A battery pack must not rattle in its bay when the robot vacuum cleaner bumps into furniture or is set down hard. Please design what fills the space above it.

The pack is 68 x 37 x 19 mm and weighs 105 g. Its long edges are rounded to 8 mm, which leaves a flat 21 wide on top. It rests on a screwed door. The bay's flat roof is 2.0 above the pack, with 69 x 38 free between its ribs. Press the pack down with 10 to 20 N: enough for a shock of ten times its weight, but easy for the door's two screws. The pack warms up while charging, and owners change it, so the filler must stay in the bay. One per robot, 100,000 robots a year.

Ten times the pack's weight is about 10 N, and the filler has to keep up at least that force while pack and bay vary in size. Soft sponge does this better than a hard rib.

Closed-cell EPDM, 3 mm thick, is squeezed by a third in the 2.0 gap and then pushes with about 12 kPa. At 56 x 24 mm the force is 1,340 mm² x 12 kPa = 16 N, in the middle of the range. The pad's 24 mm reach 1.5 past the flat on each side, where the pack has fallen away by only 0.14. Corners of 3 mm radius are less likely to peel. It is cut from self-adhesive sheet and stuck to the roof, so it stays there when the pack is changed.

CAD program (CadQuery, mm):

```python
"""Battery pad."""

import cadquery as cq

SEAL_T = 3
BATTERY_PAD = (56, 24)

result = (
    cq.Workplane("XY")
    .rect(*BATTERY_PAD)
    .extrude(SEAL_T)
    .edges("|Z")
    .fillet(3)
)
```
